Below a forklift's windscreen the cab front must be closed against rain and dirt, 200 times a year. The panel hangs from the sill tube; measure down its own leaning plane from that tube's lower edge. Two hydraulic cylinders of 84 mm diameter pass through the front, 345 mm either side of the middle and 229 mm down, and they rise and fall by about 10 mm as they work. The cab floor is 403 mm down, and its front edge stands 10 mm behind the panel. Under each cylinder stands a frame plate, 335 to 355 mm from the middle; its top lies 295 mm down, level with the fender outboard of it. Outboard of the cylinders two side panels close the rest; above the cylinders their inner edges stand 347.5 mm from the middle. Mechanics reach in by hand through a hatch of 230 x 150 mm, centred 80 mm down, whose two M6 bolts sit 87 mm either side and 65 mm down.

A flat sheet does most of the job: 3 mm DC01, laser cut and painted with the cab. It laps the sill tube by 12 mm and is welded there, and it ends 4 mm above the floor's level.

The outline is a T. Down to 145 mm it is 685 mm wide and leaves a 5 mm seam to each side panel. Below that it steps in to 576 mm, which makes its half of an arch over each cylinder, 15 mm clear at the side and about 40 mm above, enough for the cylinder's movement. Splitting the front over the cylinders means that no panel has to be threaded over them.

The hand opening is 140 x 100 mm with 15 mm corners, so the hatch overlaps it by 25 mm or more all round and sheds rain. The 3 mm sheet can't hold an M6 thread, so two 8.7 mm holes take clinch nuts.

The steel alone doesn't close the front: both 5 mm seams are open, each arch is open down to the fender and, inboard of the frame plate, down to the floor, and 10 mm are left between the lower edge and the floor's front edge. So a 3 mm rubber apron goes in front of each seam and arch, glued with 20 mm of lap to both panels and, at its top, to the sill tube. Where it meets the fender and the frame plate it is turned forward by 20 mm and glued down, so that the rising cylinder can't lift it off; inboard of that plate it ends level with the panel's lower edge. Its hole for the cylinder is 60 mm wide; stretched over 84 mm, it turns up a lip of about 12 mm, which stays in touch while the cylinder moves by 10 mm. The apron goes on over the cylinder's front end once the cab is in place, before the mast is pinned there. 
A foam strip, 20 mm deep and 30 mm high, closes the gap at the lower edge. On this panel's back it would be torn off, since the cab is let down past a kick panel that stands only 6 mm behind. The floor's designer is therefore asked to have it glued to the floor's front edge, which is 28 mm high with the bar under it, from frame plate to frame plate, before the cab goes on. It stands 10 mm above the floor, and panel and aprons end 4 mm above the floor, so they press 6 mm into it. Its depth of 20 mm covers the gap of 10 mm, the panel and the apron, 16 mm in all.

The part in FreeCAD (millimetres):

```python
"""Cowl. z runs up the leaning panel, and the sill tube's lower edge is at z = 295; the panel's back lies on y = 0, and its front faces -y."""

import math
import FreeCAD as App
import Part
from FreeCAD import Vector


def pairs(*spots): return [(s * u, v) for s in SIDES for u, v in spots]


SIDES = (1, -1)
PLATE_X = 345
SILL_S = 325
COWL_T = 3
COWL_ARCH = (57, 150)
COWL_SEAM = 5  # a rubber apron in front closes the seam and the arch
HATCH_SCREWS = pairs((87, 230))
CLINCH_HOLE = 8.7


def run(points):
    """Lines through (u, v), with an arc at each corner that is given as (u, v, radius)."""
    spots, ends, edges = [Vector(p[0], 0, p[1]) for p in points], [], []
    for k, here in enumerate(spots):
        if len(points[k]) == 2:
            ends.append((here, here, None))
            continue
        back = (spots[k - 1] - here).normalize()
        on = (spots[(k + 1) % len(spots)] - here).normalize()
        half, r = back.getAngle(on) / 2, points[k][2]
        middle = here + (back + on).normalize() * (r / math.sin(half) - r)
        ends.append((here + back * (r / math.tan(half)), here + on * (r / math.tan(half)), middle))
    for a, b in zip(ends, ends[1:] + ends[:1]):
        if a[2] is not None:
            edges.append(Part.Arc(a[0], a[2], a[1]).toShape())
        edges.append(Part.LineSegment(a[1], b[0]).toShape())
    return Part.Wire(edges)


def outline(*points):
    return Part.Face(run(points)).extrude(Vector(0, -COWL_T, 0))


def mirrored(*half):
    """A whole outline from its half at +u."""
    return [*half, *[(-p[0], *p[1:]) for p in reversed(half) if p[0]]]


def holes(d, spots):
    return [Part.makeCylinder(d / 2, COWL_T, Vector(u, 0, v), Vector(0, -1, 0)) for u, v in spots]


def window(u0, u1, v0, v1, r):
    return outline((u0, v0, r), (u1, v0, r), (u1, v1, r), (u0, v1, r))


def cowl_side(s):
    """One side's edge of the seam over a tilt cylinder, down round its arch."""
    return (PLATE_X + s * COWL_SEAM / 2, SILL_S - 18), (PLATE_X + s * COWL_SEAM / 2, COWL_ARCH[1]), (PLATE_X + s * COWL_ARCH[0], COWL_ARCH[1], 30)


cowl = outline(*mirrored((PLATE_X - COWL_ARCH[0], -104, 5), *reversed(cowl_side(-1))))  # the lower edge presses into a foam strip on the floor's front edge
cowl = cowl.cut(window(-70, 70, 165, 265, 15))
for hole in holes(CLINCH_HOLE, HATCH_SCREWS):
    cowl = cowl.cut(hole)

result = cowl
Part.show(result)
```
